A 17 kg drone stands on two of these runners, so 200 are used a year. Measured from the runner's middle, two leg fittings grip it from 33 to 81 mm on each side; their bores are 18.2 mm, and 3 mm spring pins cross them at ±57 mm, parallel to each other and 20° off level. Foam sleeves 98 mm long with a 17.4 mm bore go on the ends, reaching 3 mm past them over rubber plugs that need a 15 mm bore. The drone's centre of gravity is 580 mm above the floor, and it mustn't tip at 20° fore or aft. A 3 g landing puts 127 N on each sleeve. The ground is wet grass or gravel.

Tipping sets the length. A 20° tilt needs 580 x tan 20° = 211 mm of support each way; a tube 500 mm long reaches 250 mm, which leaves a margin for gusts.

That length costs bending. The sleeve's middle lies 204 mm out and the fitting's at 57, and the slender legs do little to keep the tube from turning there, so a landing bends it from one fitting to the other with up to 127 x 0.147 = 18.7 N m. In an 18 mm tube with a 1.5 mm wall (296 mm³) that is 63 MPa, under two thirds of the 100 MPa or so that phenolic laminate bears. The laminate is light, doesn't corrode in wet grass and costs less than carbon fibre.

It is sawn from stock tube. Both 3 mm holes are drilled in one jig, which keeps them parallel and 114 mm apart, because the pins there set where the legs stand. The bending is as great there as anywhere, but the pins lie only 20° off level, so the holes are near the tube's mid-height, where the stress is about a third of its peak, or 22 MPa. A hole trebles that at its edge, and doubles the 10 MPa by which the stress grows from the hole's middle to its edge: 3 x 22 + 2 x 10 = 86 MPa. The laminate bears that too, but with little to spare, so a drilled tube must be bent with 18.7 N m before the first batch is ordered.

The model, in CadQuery:

```python
"""Skid."""

import cadquery as cq

LEG_Y = 57
SKID_D = 18
GEAR_WALL = 1.5
SKID_L = 500
TEE_PIN_D = 3


def both(half):
    return (-half, half)


def tube(d, wall, length):
    return (
        cq.Workplane("XY", origin=(0, 0, -length / 2))
        .circle(d / 2)
        .circle(d / 2 - wall)
        .extrude(length)
    )


SKID_PINS = both(LEG_Y)

stock = tube(SKID_D, GEAR_WALL, SKID_L)
pin_holes = (
    cq.Workplane("XZ")
    .pushPoints([(0, z) for z in SKID_PINS])
    .circle(TEE_PIN_D / 2)
    .extrude(SKID_D, both=True)
)

result = stock.cut(pin_holes)
```
